Each stator tooth of a 400 V servo motor carries one coil of flat wire. At both ends of the tooth, something must keep the coil's bend off the steel. Radii are from the motor's axis, heights from the core's end face.

- Tooth: 19 mm wide. Sheet insulation on both flanks stands 3 mm above the core, and the part fits between.
- Coil: it fills radii 64.6 to 83.3. Its end is a half circle of 10 mm inner radius, centred 1.5 mm above the core. The wire is 5.6 mm wide.
- The finished coil slides on from outside, after this part is in place.
- The coil must be kept from the bore, whose radius of 62 stays free.
- A yoke ring of 85.5 radius passes over later, and a flat part rests on the coil ends at 17.1 mm.
- Winding at about 100 °C, insulation class F.
- 72,000 a year.

At 72,000 a year this is a moulding. PBT-GF30 of grade V0 insulates and stays stiff in a hot winding.

The body is a half-round saddle, 19 mm wide at its foot and 11.2 mm high. The inside of the coil's bend lies at 11.5 mm, which is its 1.5 mm straight plus its 10 mm radius. A saddle of that height would touch the coil at both ends of the tooth at once, and where core or saddles come out a little long, the stiff coil would jam instead of sliding on. The lower saddle leaves 0.3 mm over the crown at each end. The top is rounded to 9.25 mm, so the bend has room at the sides.

A cheek stands only on the bore side, from radius 62.8 to 64.6, and rises to 17.1 mm, level with the wire's outer edge. The outer end, at radius 84, has none, because the coil must slide on from there.

A solid saddle would sink and cool slowly, so it is hollowed from its seat to walls of 1.5 mm. Inside and outside taper by 1°, and the mould parts on the flat seat.

The model, in FreeCAD:

```python
"""Tooth insulator. A half-round saddle under the coil's end, and a cheek on the side of the bore; both stand between the liners."""

import math

import FreeCAD as App
import Part
from FreeCAD import Vector

TOOTH_W = 19
WIRE_W = 5.6
COIL_FROM, COIL_PLAY, COIL_PAST = 64.6, 0.5, 1.5  # the straights run on past the core, and a half circle joins them
COIL_HALF = TOOTH_W / 2 + COIL_PLAY
CROWN_PLAY = 0.3  # between saddle and bend at each end, so that the stiff coil slides on
SADDLE_H, SADDLE_END, SADDLE_WALL, CHEEK_FROM = COIL_PAST + COIL_HALF - CROWN_PLAY, 84, 1.5, 62.8
COIL_END = COIL_PAST + COIL_HALF + WIRE_W
SADDLE_R = (TOOTH_W - COIL_PLAY) / 2


def rounded_block(x_from, x_to, width, height, radius):
    """Block with 1 degree of draft on all sides, its top edges along x rounded."""
    inset = height * math.tan(math.radians(1))
    half = width / 2
    # makeWedge narrows along y, so it is turned upright
    block = Part.makeWedge(
        x_from, 0, -half, -half + inset, x_from + inset,
        x_to, height, half, half - inset, x_to - inset,
    ).rotated(Vector(0, 0, 0), Vector(1, 0, 0), 90)
    edges = [e for e in block.Edges
             if e.CenterOfMass.z > height - 0.01 and abs(e.CenterOfMass.y) > 0.01]
    return block.makeFillet(radius, edges)


hollow = rounded_block(COIL_FROM, SADDLE_END - SADDLE_WALL, TOOTH_W - 2 * SADDLE_WALL,
                       SADDLE_H - SADDLE_WALL, SADDLE_R - SADDLE_WALL)
saddle = rounded_block(CHEEK_FROM + 1, SADDLE_END, TOOTH_W, SADDLE_H, SADDLE_R)
cheek = rounded_block(CHEEK_FROM, COIL_FROM, TOOTH_W, COIL_END, 5)

insulator = saddle.fuse(cheek).removeSplitter().cut(hollow).removeSplitter()

result = insulator
Part.show(result)
```
